Design the support for a mower's fuel tank, high between its two hull walls. Datum: machine centre line (x), the tank's middle line (y, rearward), and the support plane (z).

- The walls are 628 mm apart. Each has 9 mm holes at y = −80 and 75, 23 mm below the plane.
- The tank's feet are two straps, 40 mm wide, along x at y = ±55. Their M6 bolts come from above at x = −283 and 203. Nobody can hold a nut below.
- Full tank 17 kg, with shocks of 3 g: 500 N.
- Motors stand ahead of y = −115, the rear panel is at y = 145, and electrical gear reaches up to 50 mm below the plane, one of its leads up to 22 mm below.
- A cage is bolted into the hull above. Its rear feet lie on the walls' inner faces, 6 mm thick, from y = 52 rearward and from 10 mm above the plane. Its rails run over the shelf's ends, with 566 mm between them.
- It must lift out for access to that gear.
- Petrol vapour, vibration and damp.
- 300 a year.

A folded tray spans the walls: 626 mm wide, 195 mm deep, with a 36 mm lip turned down at each end. The lips lie flat on the walls and take the four wall bolts. Two bends make it.

With the cage on, the shelf does not lift out: the feet and rails overhang its ends. The cage must be unbolted first, then the tank and the shelf.

The shelf is 2 mm narrower than the gap. At the full 628 mm nothing would be left for paint and tolerances, and it would jam; the bolts draw the walls to the lips. M8 clinch nuts, pressed into 10.5 mm holes from the lips' inner faces, take the wall bolts from outside. Plain 9 mm holes would need loose nuts below the shelf, where nobody can hold them.

The tank's bolts lie near the ends, 30 and 110 mm from the walls once these are drawn in, so the span bends little. At 500 N the worst section is across the two bolt holes at x = 203, where 177 mm of width remains. It carries 24 N m at about 90 MPa, so 3 mm S235 is enough with no ribs underneath.

Clinch nuts pressed into 8.75 mm holes take the M6 bolts from above. The sheet is closed between the tank's straps too, where nothing rests. A 410 × 70 mm opening there would take out 0.7 kg, but it would lie straight above the electrical gear, and petrol that weeps from the tank would drip through onto it. The closed sheet shields the gear under it. It does not hold the petrol, which can still run off the open front and rear edges, and the battery switch stands right below the rear one. A tank that weeps must be emptied and mended before the mower runs again. The blank is laser-cut, folded and painted.

CAD program (OpenSCAD, mm):

```openscad
// Tank shelf. The support plane is z = 0; the tank's middle line, the brief's y = 0, is at y = 905 here.

$fn = 96;
eps = 0.01;

SIDES = [1, -1];
CLINCH_6 = 8.75;  // shank diameters
CLINCH_8 = 10.5;
HULL_IN = 314;
SHELF_HALF = HULL_IN - 1;  // room for paint and tolerances; the bolts draw the walls to the lips
SHELF_Y = [805, 1000];
SHELF_T = 3;
SHELF_LIP = 36;
SHELF_BOLTS = [for (y = [SHELF_Y[0] + 20, SHELF_Y[1] - 20]) [y, -23]];
TANK_AT = [-40, 905];
TANK_FEET = 110;
TANK_BOLTS = 486;
BEND = 1.25 * SHELF_T;  // inner bend radius

function corners(w, h, at = [0, 0]) =
    [for (i = SIDES, k = SIDES) [at[0] + i * w / 2, at[1] + k * h / 2]];

TANK_HOLES = corners(TANK_BOLTS, TANK_FEET, TANK_AT);

// A block from bottom to top with its two upper corners rounded.
module rounded_top(half, bottom, top, radius) {
    hull() {
        for (i = SIDES)
            translate([i * (half - radius), top - radius])
                circle(radius);
        translate([-half, bottom])
            square([2 * half, top - radius - bottom]);
    }
}

// The section of the folded sheet.
module bent_section() {
    difference() {
        rounded_top(SHELF_HALF, -SHELF_LIP, 0, BEND + SHELF_T);
        rounded_top(SHELF_HALF - SHELF_T, -SHELF_LIP - 1, -SHELF_T, BEND);
    }
}

module shelf(nut, points) {
    difference() {
        translate([0, SHELF_Y[1], 0])
            rotate([90, 0, 0])
                linear_extrude(SHELF_Y[1] - SHELF_Y[0])
                    bent_section();

        // the nuts sit on the lips' inner faces
        for (p = SHELF_BOLTS)
            translate([0, p[0], p[1]])
                rotate([0, 90, 0])
                    cylinder(d = CLINCH_8, h = 2 * HULL_IN, center = true);

        for (p = points)
            translate([p[0], p[1], -SHELF_T - eps])
                cylinder(d = nut, h = SHELF_T + 2 * eps);
    }
}

// closed, to shield the electrical gear from petrol
shelf(CLINCH_6, TANK_HOLES);
```
